Two coil springs pull a stage's platform against its piezo stack. Your part links one spring to the platform, and has to fix the spring's length without any measuring of force. Quantity: 400 a year, two per stage.

Heights are from the platform's ear, on which the part stands. The spring sits on the frame at 5 mm and must be held at 28 mm, where it pushes up with 1.1 kN; its rate is 285 N/mm. It is 22.5 mm outside, of 4.5 mm wire, in a well 24 mm wide. Only its end coil may be touched. Below 5 mm the frame leaves a 12 mm hole, and the platform moves 0.135 mm in it.

An M6 x 45 cap screw, head 10 x 6 mm, runs down the middle into a thread that starts 10 mm below the ear's face. A cover lies at 31.5 mm. Clean, dry air.

One turned length does the setting. The sleeve is 28 mm from its foot to the underside of the rim, and the screw is tightened home on it. An error of 0.1 mm changes the force by only 28 N. Stainless 303 turns well and needs no plating.

The rim matches the spring's 22.5 mm and is 3 mm thick. Under it a pilot, 13.2 mm in diameter and 3 mm long, centres the end coil with 0.3 mm of play. A taper then leads down to a 10 mm sleeve, so the working coils touch nothing and 1 mm stays free round the sleeve in the frame's hole.

The bore is 6.4 mm. A counterbore of 10.5 x 6 mm sinks the screw's head flush, 0.5 mm under the cover. It also puts the head low enough for 10 mm of thread in the platform.

CAD program (OpenSCAD, mm):

```openscad
// Spring guide. The rim bears on the spring, the pilot centres its end coil, and the sleeve stands on the platform's ear.
// Origin: on the axis at the rim's underside, 28 mm above the ear. EAR_Y and SPRING_Y are heights from the stage's middle.

$fn = 96;

EAR_Y = [65, 75];
EAR_HOLE = 6.4;
SPRING_WIRE = 4.5;
SPRING_OD = 22.5;
SPRING_L = 23;
SPRING_Y = 80;
GUIDE_D = 10;
GUIDE_RIM_T = 3;
GUIDE_PILOT_L = 3;
GUIDE_TAPER_L = 5;
GUIDE_SINK_D = 10.5;
GUIDE_SINK = 6;
GUIDE_PILOT_D = SPRING_OD - 2 * SPRING_WIRE - 0.3;
GUIDE_L = SPRING_Y + SPRING_L - EAR_Y[1];
eps = 0.01;

module guide() {
    difference() {
        // rim, pilot, taper and sleeve
        rotate_extrude()
            polygon([
                [0, GUIDE_RIM_T],
                [0, -GUIDE_L],
                [GUIDE_D / 2, -GUIDE_L],
                [GUIDE_D / 2, -GUIDE_PILOT_L - GUIDE_TAPER_L],
                [GUIDE_PILOT_D / 2, -GUIDE_PILOT_L],
                [GUIDE_PILOT_D / 2, 0],
                [SPRING_OD / 2, 0],
                [SPRING_OD / 2, GUIDE_RIM_T]
            ]);

        // screw hole and the sink for its head
        translate([0, 0, -GUIDE_L - eps])
            cylinder(d = EAR_HOLE, h = GUIDE_L + GUIDE_RIM_T + 2 * eps);
        translate([0, 0, GUIDE_RIM_T - GUIDE_SINK])
            cylinder(d = GUIDE_SINK_D, h = GUIDE_SINK + eps);
    }
}

guide();
```
